Rocking lever in a hand plane: it turns the travel of a depth nut into a smaller travel of the blade.

- Datum: a fixed 3 mm cross pin, in a slot 4.4 mm wide.
- The nut's axis is level and passes 18.2 mm below the pin. Its groove is 4.95 mm wide, with a neck of 9.6 mm and collars of 13 mm; at the zero setting the groove's centre is 1.6 mm ahead of the pin.
- The blade lies above and ahead, sloping at 45 degrees. Its driven plate is 2 mm thick, with its middle 10.5 mm from the pin, square to the slope. The window there is 3.15 mm along the slope and 7.2 mm wide. Nothing may stand above the plate.
- The blade must also swing sideways by 1.5 mm each way at the window.
- Motion: 8 degrees one way, 13 the other, with little play.
- Worst load: 260 N from the nut, with the blade against its stop.
- 1,500 a year.

The lever's arms follow from the neighbours: 18.5 mm to the nut, 10.5 mm to the blade. At the stop the tooth therefore pushes with 260 x 18.5/10.5 = 458 N.

The slot allows a body only 4 mm thick. At the hub the leg is about 4.4 mm deep, so 260 N x 15.3 mm gives roughly 310 MPa, and in the fork I estimate 420 MPa, to be tested. That calls for 42CrMo4, hardened and tempered. Leg and tooth both taper away from the pin, as their bending does. With a fork at one end and an angled tooth at the other, the shape suits investment casting, with the bore reamed and the tooth's head milled.

Both ends are round, so they fit at any lean: 4.8 mm in the nut's groove and 3.0 mm in the window. The fork opens 10.2 mm for the 9.6 mm neck. The tooth's head is cut flat 0.8 mm above its centre, which keeps it below the plate's top. At 4 mm wide it leaves 1.6 mm on each side for levelling.

The part in OpenSCAD (millimetres):

```openscad
// Yoke. The origin is the pin's centre, and +x is ahead. The leg is drawn upright;
// at the zero setting it leans 5 degrees, with the fork ahead.

$fn = 96;

bed_angle = 45;
breaker_t = 2;
yoke_n = -9.5;
yoke_pin_d = 3;
yoke_arm = 18.5;
yoke_lean = 5;
yoke_ball_d = 4.8;
leg_w = [4.8, 2.4];
yoke_t = 4;
yoke_hub_r = 3.2;
fork_r = 5.1;
fork_t = 2.3;
fork_rise = 3.5;
tooth_l = breaker_t / 2 - yoke_n;
tooth_w = [5, 2];
tooth_d = 3;  // its round head fills the window at any lean
tooth_top = 0.8;
pin_play = 0.1;

// A taper that stands on y = 0.
module tapered(w, length) {
    polygon([
        [-w[0] / 2, 0],
        [w[0] / 2, 0],
        [w[1] / 2, length],
        [-w[1] / 2, length]
    ]);
}

module tooth() {
    difference() {
        union() {
            tapered(tooth_w, tooth_l);
            translate([0, tooth_l]) circle(d = tooth_d);  // its head
        }
        translate([0, tooth_l + tooth_top + tooth_d / 2])
            square([2 * tooth_d, tooth_d], center = true);
    }
}

module side_profile() {
    circle(r = yoke_hub_r);
    translate([-yoke_hub_r / 2, 0])
        square([yoke_hub_r, 3.5], center = true);  // pad for the gate
    tapered(leg_w, -yoke_arm);
    translate([0, -yoke_arm]) circle(d = yoke_ball_d);
    rotate(-(bed_angle + yoke_lean)) tooth();
}

// An upright slot with its upper arc centred on the origin.
module slot(r) {
    hull() {
        circle(r = r);
        translate([0, -20]) circle(r = r);
    }
}

module fork_profile() {
    fork_z = fork_rise - yoke_arm;
    outer_r = fork_r + fork_t;

    difference() {
        // the two corners where the stem meets the top of the fork
        offset(r = -2) offset(delta = 2) {
            translate([0, fork_z]) slot(outer_r);
            square([yoke_t, 2 * yoke_arm], center = true);
        }
        translate([0, fork_z]) slot(fork_r);
    }
}

// Cast in alloy steel and hardened: the nut turned hard against its stop puts 420 MPa on the fork
module yoke_casting() {
    half_w = fork_r + fork_t + 1;
    depth = tooth_l + 2;

    intersection() {
        rotate([90, 0, 0])
            linear_extrude(height = 2 * half_w, center = true)
                side_profile();
        rotate([90, 0, 90])
            linear_extrude(height = 2 * depth, center = true)
                fork_profile();
    }
}

module pin_hole() {
    rotate([90, 0, 0])
        cylinder(d = yoke_pin_d + pin_play, h = 2 * yoke_t, center = true);
}

difference() {
    yoke_casting();
    pin_hole();
}
```
